Forty-eight of these are needed a year, four to a machine. Two stand on a trolley's girders and carry a cross beam from which a lifting cylinder hangs. Take z from the girders' top face and y from the trolley's middle. Each girder's top is flat and reaches from y = 475 to 725. The beam is a 150 mm square tube with 8 mm wall, its axis at z = 715. Its ends are cut at 45° with the long side on top, and the cut crosses the axis at y = 610. The cylinder pulls down with up to 75 kN at y = 402.5, so one post takes most of it. The hall is damp and gritty.

The nearer post carries 75 x 1,012/1,220 = 62 kN, and the corner passes some of the beam's bending into it. I use the beam's own section, 150 x 150 x 8 mm in S355, so that the walls meet all round the joint. It is sawn from stock: square at the foot, 45° at the top.

The axis is 715 mm long, which makes the outer side 790 mm and the inner side 640 mm. The mitre closes both tubes against the damp and needs no cap.

Compression is 62 kN over about 4,400 mm², or 14 N/mm². Even if the corner were fully stiff, its moment of about 11 kN·m would add only 56 N/mm². The foot is 150 mm wide on a 250 mm girder, which leaves room for a fillet weld all round.

CAD program (build123d, mm):

```python
"""Portal post, laid along x: its foot on the girder is x = 0, and its outer side faces +z."""

from collections import namedtuple
from build123d import *

Section = namedtuple("Section", "w h wall")
GIRDER = Section(250, 400, 8)
GIRDER_Z = 5000
GIRDER_TOP = GIRDER_Z + GIRDER.h / 2
PORTAL = Section(150, 150, 8)
PORTAL_Z = 5915


def hollow_bar(size, length, plane=Plane.YZ):
    """Rectangular hollow section to EN 10219, centred on the plane."""
    with BuildSketch(plane) as section:
        RectangleRounded(size.w, size.h, 2 * size.wall)
        RectangleRounded(size.w - 2 * size.wall, size.h - 2 * size.wall, size.wall, mode=Mode.SUBTRACT)
    extrude(section.sketch, length / 2, both=True)


def mitre(end, way):
    """Cuts a bar at 45 degrees through x = end; its top side is the long one."""
    split(bisect_by=Plane((end, 0, 0), z_dir=(-way, 0, 1)))


length = PORTAL_Z - GIRDER_TOP
with BuildPart() as post:
    hollow_bar(PORTAL, length + PORTAL.h, Plane.YZ.offset((length + PORTAL.h) / 2))
    mitre(length, 1)

result = post.part
```
